This part closes an outdoor robot's tub and carries its electronics, lidar stand and camera pedestal; 200 a year. From the tub's centre, x rearward, in mm: the tub's side walls have M4 threads at x ±100, ±240 and ±345, y ±136; its end walls are at x ±290. The pedestal's bridge needs M5 at x -87 and 23, y ±103; the lidar stand at x -267 and -197, y ±91. Deck posts (M5) stand at (-60, ±118), (250, ±118) and (267, ±34). A 60 mm fan at x 325 needs outside air. Lead seals of 28 mm sit at (-258, 4), (-223, -42) and (-330, 98), one of 20 mm at (271, 120), an M12 breather at (-200, 0). A 140 x 90 control board is centred at x 138. Eighteen small units, the board's hood and the shell's brackets take M4 screws, by their hole table; so does a loudspeaker at (-330, -98), which sounds down through a 36 mm hole. The shell leaves x -408 to 389, y ±183. Someone may lean on the pedestal with 120 N, 674 mm up.

A single flat plate is the simplest lid, and every unit gets its thread in it. It is 4 mm 5052, laser cut, tapped in a jig and powder coated.

The lean sets the thickness, and is worst fore and aft. 120 N x 0.674 m = 81 N m, which the bridge's feet, 110 mm apart that way, turn into 368 N at each of the four screws. They stand 33 mm inside the rows of wall screws, so the plate bends crosswise with 12 N m over about 60 mm at each: 76 MPa. The rear pair, at x 23, has no wall screw beside it. When it lifts, the plate also spans from the screws at x -100 to those at x 100, and bends lengthwise with 368 N x 77 x 123 / 200 = 17 N m: 109 MPa over the same 60 mm. Both are below the 193 MPa yield. Four millimetres also gives an M4 screw nearly six turns of thread. The bridge and the lidar stand are heavier, and get M5 clinch nuts.

The plate is 784 x 352 mm with cut-off corners, and reaches past the tub on all sides. Behind the tub's rear wall nothing closes it from below, so the fan's five inlet slots draw outside air from below, sheltered from rain. The clear margin to the shell is left for a soft seal.

The part in CadQuery (millimetres):

```python
"""Top plate. x and y count from the tub's centre, z from the ground."""

import math
import cadquery as cq

CLEAR = {4: 4.5, 5: 5.5, 12: 12.3}
CLINCH = {5: 6.4}  # hole
TUB_Y = 140
SIDE_T = 8
TOP_Z = 322
TOP_T = 4
DECK_Z = TOP_Z + TOP_T
TOP_OUTLINE = [(-402, 122), (-340, 176), (324, 176), (382, 108)]
TOP_SCREWS_X = [-345, -240, -100, 100, 240, 345]
TUB_BREATHER_X = -200  # in the top plate, under the lidar's stand: the tub breathes the bay's filtered air
BRIDGE_X = -32
BRIDGE_L = 146
BRIDGE_HALF = 56
BRIDGE_TOP = 483
BRIDGE_T = 4
HAT_FOOT = 26
HAT_LEAN = 11
LIDAR_X = -232
LIDAR_BASE_Z = 452
STAND_L, STAND_HALF, STAND_T = 100, 50, 3
POSTS = [(x, side * y) for x, y in [(-60, 118), (250, 118), (267, 34)] for side in (-1, 1)]
BOARD_X = 138
BOARD_HOLES = (130, 80)
HOOD_SCREWS = (110, 120)
CABLE_SEALS = {  # x and y, the hole
    "drive": ((-258, 4), 28),
    "battery": ((-223, -42), 28),
    "dock": ((271, 120), 20),
    "nose": ((-330, 98), 28)}
FAN_X = 325
FAN = (60, 25)
FAN_HOLES = 50
SPEAKER_AT = (-330, -98)
SPEAKER_D = 48
EAR = 6
UNITS = {  # x, y, turn, and the case's length
    "computer": (BRIDGE_X, 0, 0, 140), "inertial unit": (-148, 0, 90, 36),
    "network switch": (-148, -84, 90, 68), "radio": (-148, 84, 90, 68),
    "converter 24": (94, -95, 0, 72), "converter 12": (193, -95, 0, 72),
    "safety relay": (94, 95, 0, 72), "contactor": (193, 95, 0, 60),
    "precharge unit": (296, 68, 90, 48), "fuse block": (298, -80, 90, 70),
    "socket diode": (238, -34, 90, 40), "dock diode": (238, 34, 90, 40),
    "fuse": (LIDAR_X, -118, 0, 48), "distributor": (LIDAR_X, 118, 0, 48),
    "inlet fuses": (0, -126, 0, 48), "head fuses": (0, 126, 0, 48),
    "main relay": (286, -146, 0, 48), "chopper": (286, 146, 0, 48)}
CREASE_Y = 200
TAIL_END = 392
SHOULDER_SCREWS_X = [-305, -180, 190]
TAIL_SCREW_Y = 88
BRACKET_FOOT = -52
BRACKET_HOLES = 18
NOSE_FOOT_X = -376
DECK_FOOT_X = -307
STAY_X = -20
STAY_HOLES = (153, 100)
TAIL_STAY_HOLES = (362, 52)


def grid_of(dx, dy, x=0):
    return [(x + i * dx / 2, j * dy / 2) for i in (-1, 1) for j in (-1, 1)]


def hat_feet(x, half, height, t, spacing):
    """The screws in the feet of a hat that stands across the plate."""
    heel = half + (height - t) * math.tan(math.radians(HAT_LEAN))
    return grid_of(spacing, 2 * round(heel + HAT_FOOT - 9), x)


def ears(x, y, turn, length):
    reach = length / 2 + EAR
    return [(x, y + k * reach) if turn == 90 else (x + k * reach, y) for k in (-1, 1)]


HAT_NUTS = [*hat_feet(BRIDGE_X, BRIDGE_HALF, BRIDGE_TOP - DECK_Z, BRIDGE_T, BRIDGE_L - 36),
            *hat_feet(LIDAR_X, STAND_HALF, LIDAR_BASE_Z - DECK_Z, STAND_T, STAND_L - 30)]
TOP_SCREWS = [(x, side * (TUB_Y - SIDE_T / 2)) for x in TOP_SCREWS_X for side in (-1, 1)]
FAN_SCREWS = [(FAN_X + k * FAN_HOLES / 2, k * FAN_HOLES / 2) for k in (-1, 1)]
UNIT_SCREWS = [*(p for unit in UNITS.values() for p in ears(*unit)), *ears(*SPEAKER_AT, 0, SPEAKER_D)]
SHOULDER_FEET = [
    *(p for x in SHOULDER_SCREWS_X for p in grid_of(BRACKET_HOLES, 2 * (CREASE_Y + BRACKET_FOOT), x)),
    *((TAIL_END + BRACKET_FOOT, side * TAIL_SCREW_Y + k * BRACKET_HOLES / 2) for side in (-1, 1) for k in (-1, 1))]
NOSE_FEET = [(NOSE_FOOT_X, y) for y in (-30, 30)]
DECK_FEET = [(DECK_FOOT_X, y) for y in (-40, 40)]
STAY_FEET = [*grid_of(STAY_HOLES[1], 2 * STAY_HOLES[0], STAY_X),
             *((TAIL_STAY_HOLES[0], k * TAIL_STAY_HOLES[1] / 2) for k in (-1, 1))]


def make_top_plate():
    top = (
        cq.Workplane("XY", origin=(0, 0, TOP_Z))
        .polyline([*TOP_OUTLINE, *((x, -y) for x, y in reversed(TOP_OUTLINE))]).close()
        .extrude(TOP_T)
        .edges("|Z").fillet(8)
        .faces(">Z").workplane(origin=(0, 0, DECK_Z))
        .pushPoints(TOP_SCREWS).hole(CLEAR[4])
        .pushPoints(POSTS).hole(CLEAR[5])
    )
    for at, d in CABLE_SEALS.values():
        top = top.pushPoints([at]).hole(d)
    top = top.pushPoints([(TUB_BREATHER_X, 0)]).hole(CLEAR[12])
    for y in range(-20, 21, 10):  # the fan's inlet
        length = 2 * math.sqrt((FAN[0] / 2 - 2) ** 2 - y ** 2) // 2 * 2
        top = top.pushPoints([(FAN_X, y)]).slot2D(length, 6).cutBlind(-TOP_T)
    return (
        top.pushPoints([SPEAKER_AT]).hole(SPEAKER_D - 12)
        .pushPoints(grid_of(*BOARD_HOLES, BOARD_X)).hole(4.2)
        .pushPoints([*UNIT_SCREWS, *SHOULDER_FEET, *NOSE_FEET, *DECK_FEET, *STAY_FEET,
                     *grid_of(*HOOD_SCREWS, BOARD_X), *FAN_SCREWS]).hole(4)
        .pushPoints(HAT_NUTS).hole(CLINCH[5])
    )


result = make_top_plate()
```
